A robot's head nods between two side plates. One is driven by a servo. The other turns on a fixed post, and this part holds that post, in line with the servo's shaft.

Take the neck's turning axis as y = 0 (back is positive) and the top of the neck's disc, on which the part stands, as z = 0; mm throughout. The post's axis is at y = 10, z = 27. It is a 6 mm spacer, tapped M3, fixed by a screw from the far side with 9 mm washers on both faces. Two cross ribs reach the part at y = -12 and y = 13. Each ends in a tab 10 high and up to 3.2 thick, centred at z = 9, and small wedges outside draw the part onto the ribs' shoulders.

If a child leans on that side of the head, 50 N acts downwards on the post, 19.5 from the part's outer face. We build 1,500 a year.

This is a bracket that pupils peg on by hand, and all its joints are through holes, so a flat plate of laser-cut 3 mm birch plywood does the job.

Its straight lower edge, 42 mm long from y = -19 to 23, stands on the disc. Two slots of 3.2 x 10.2 mm take the ribs' tabs, with 5.4 mm of wood in front of the first and 8.4 mm behind the second. A 3.2 mm hole holds the M3 screw closely, since the post must line up with the servo.

The hand's load bends the plate outwards. To the middle of its thickness the lever is 19.5 + 1.5 = 21 mm: 50 x 21 = 1,050 N mm. Through the slots 35.6 mm of width remains, so the stress is 1,050 / (35.6 x 3² / 6) = 20 MPa. Three-ply birch bears about 60 MPa along its face grain, but only about 10 across it. So the face grain runs upright, from the disc to the post, and the plate bears about three times the load; cut with the grain running fore and aft, it would break at about half the load. The program notes this but draws no arrow. Before any are cut, the cutting drawing must be given one, to keep the grain upright when the plates are laid out on the sheet. The wood round the washers is the spot to test.

The top ends 10 mm above the post's axis. The front slopes away at 45°, since no load passes there, and the upper corners are rounded to 8 mm.

The part in OpenSCAD (millimetres):

```openscad
// Pivot upright. Holds the idle pivot's post, in line with the nod servo's shaft.
// Drawn lying flat: x runs back from the neck's turning axis, y up from the disc, and z is the plate's thickness.
// The face grain runs along y.

$fn = 96;

T = 3;
PLAY = 0.2;
SLOT = T + PLAY;
M3_CLOSE = 3.2;
NOD_Y = 10;
NOD_Z = 27;
FRAME_H = 15;
RIB_YS = [-12, 13];
RIB_TAB = 10;
RIB_TAB_Z = 9;
UPRIGHT_FRONT = RIB_YS[0] - 7;
UPRIGHT_BACK = RIB_YS[1] + 10;
eps = 0.01;

top = [
    [UPRIGHT_BACK, NOD_Z + 10],
    [NOD_Y - 10, NOD_Z + 10],
    [UPRIGHT_FRONT, FRAME_H + 3]
];

// The plate's outline: the top corners are rounded, the foot stays square.
module rounded_outline(top, radius) {
    foot = 2 * radius;
    difference() {
        // The outline runs on below the foot, so that the cut leaves sharp corners.
        offset(r = radius)
            offset(delta = -radius)
                polygon(concat([[UPRIGHT_FRONT, -foot], [UPRIGHT_BACK, -foot]], top));
        translate([UPRIGHT_FRONT - 1, -foot - 1])
            square([UPRIGHT_BACK - UPRIGHT_FRONT + 2, foot + 1]);
    }
}

// A plate that stands on the top disc and takes the tabs of both ribs.
module upright(top, radius) {
    difference() {
        linear_extrude(T)
            rounded_outline(top, radius);
        for (y = RIB_YS)
            translate([y, RIB_TAB_Z, T / 2])
                cube([SLOT, RIB_TAB + PLAY, T + 2 * eps], center = true);
    }
}

difference() {
    upright(top, 8);
    translate([NOD_Y, NOD_Z, -eps])
        cylinder(d = M3_CLOSE, h = T + 2 * eps);
}
```
